Design the sliding disc of a press tool. Radii and angles are from its centre.

- It slides 15 mm along three upright 5.9 mm pins at 25 mm radius, at 80, 200 and 320 degrees. The pin at 80 degrees runs in a bronze bush of 7.94 mm outside diameter, which is fixed in the disc with retaining compound.
- A spider hangs below it: hub 21.96 mm across, M3 threads at 7.5 mm radius, at 50, 170 and 290 degrees. It must sit central.
- Three fingers, 4 mm thick, pass up through the disc at those same angles, and swing between 26 and 43 mm radius.
- Four 4 mm posts of the work, at 32 mm radius and 32, 152, 226 and 308 degrees, rise 6 mm above the disc's underside.
- An 8 mm stem lands on its centre with 346 N, straight above the spider.
- Yearly need: 20.

The stem presses through the disc into the spider, so the disc is squeezed and hardly bent. Aluminium 6061 is enough, milled and anodised.

It is 76 mm across and 10 mm thick. Three slots, 7 mm wide, start at 24 mm radius and run out through the rim, which gives the fingers 1.5 mm a side and lets them swing past the edge. The posts enter blind holes of 5.5 mm, 7 mm deep, with 1 mm to spare.

Only the bushed pin guides closely. The other two holes are 6.2 mm, so that scatter between the pins does not jam the disc. A seat 22 mm wide and 1.5 mm deep centres the spider. Its screws pass 3.2 mm holes, a fine fit that also sets its angle. Their counterbores end 4.25 mm from the centre and leave the stem its full landing.

CAD program (CadQuery, mm):

```python
"""Disc."""

import math
import cadquery as cq

COUNTERBORE = {3: (6.5, 3.5), 4: (8, 4.5), 5: (10, 5.5), 6: (11, 6.5)}  # for ISO 4762 heads
LEAD_IN = 0.5
DISC_PIN_HOLE = 6.2
DISC_BUSH_D = 8
ARM_ANGLES, DISC_PIN_ANGLES = (50, 170, 290), (80, 200, 320)
DISC_D = 76
DISC_T = 10
DISC_PIN_R = 25
DISC_SLOT_W, DISC_SLOT_R = 7, 24
POST_RELIEF_D, POST_RELIEF_DEPTH = 5.5, 7  # room for the work's posts
SPIDER_HUB_D = 22
SPIDER_SCREW_R = 7.5
SPIDER_SCREW_HOLE = 3.2  # ISO 273, fine: the screws also set the spider's angle
SPIDER_SEAT = 1.5
POST_R = 32
POST_ANGLES = (32, 152, 226, 308)


def ring(r, angles, about=(0, 0)):
    return [(about[0] + r * math.cos(math.radians(a)), about[1] + r * math.sin(math.radians(a))) for a in angles]


DISC_PINS = ring(DISC_PIN_R, DISC_PIN_ANGLES)
SPIDER_SCREWS = ring(SPIDER_SCREW_R, ARM_ANGLES)
POSTS = ring(POST_R, POST_ANGLES)
CENTRE = [(0, 0)]

disc = (
    cq.Workplane("XY")
    .circle(DISC_D / 2)
    .extrude(DISC_T)
    .polarArray(DISC_D / 2, ARM_ANGLES[0], 360, 3)
    .slot2D(DISC_D - 2 * DISC_SLOT_R, DISC_SLOT_W)
    .cutBlind(DISC_T)
)

# spider seat
disc = (
    disc.pushPoints(CENTRE)
    .circle(SPIDER_HUB_D / 2)
    .cutBlind(SPIDER_SEAT)
    .faces("<Z")
    .edges(cq.selectors.NearestToPointSelector((0, 0, 0)))
    .chamfer(LEAD_IN)
)

# post reliefs
disc = disc.pushPoints(POSTS).circle(POST_RELIEF_D / 2).cutBlind(POST_RELIEF_DEPTH)

# guide bush, slide pins and spider screws
disc = (
    disc.faces(">Z")
    .workplane(origin=(0, 0, DISC_T))
    .pushPoints(DISC_PINS[:1])
    .cskHole(DISC_BUSH_D, DISC_BUSH_D + 2 * LEAD_IN, 90)
    .pushPoints(DISC_PINS[1:])
    .cskHole(DISC_PIN_HOLE, DISC_PIN_HOLE + 2 * LEAD_IN, 90)
    .pushPoints(SPIDER_SCREWS)
    .cboreHole(SPIDER_SCREW_HOLE, *COUNTERBORE[3])
)

result = disc
```
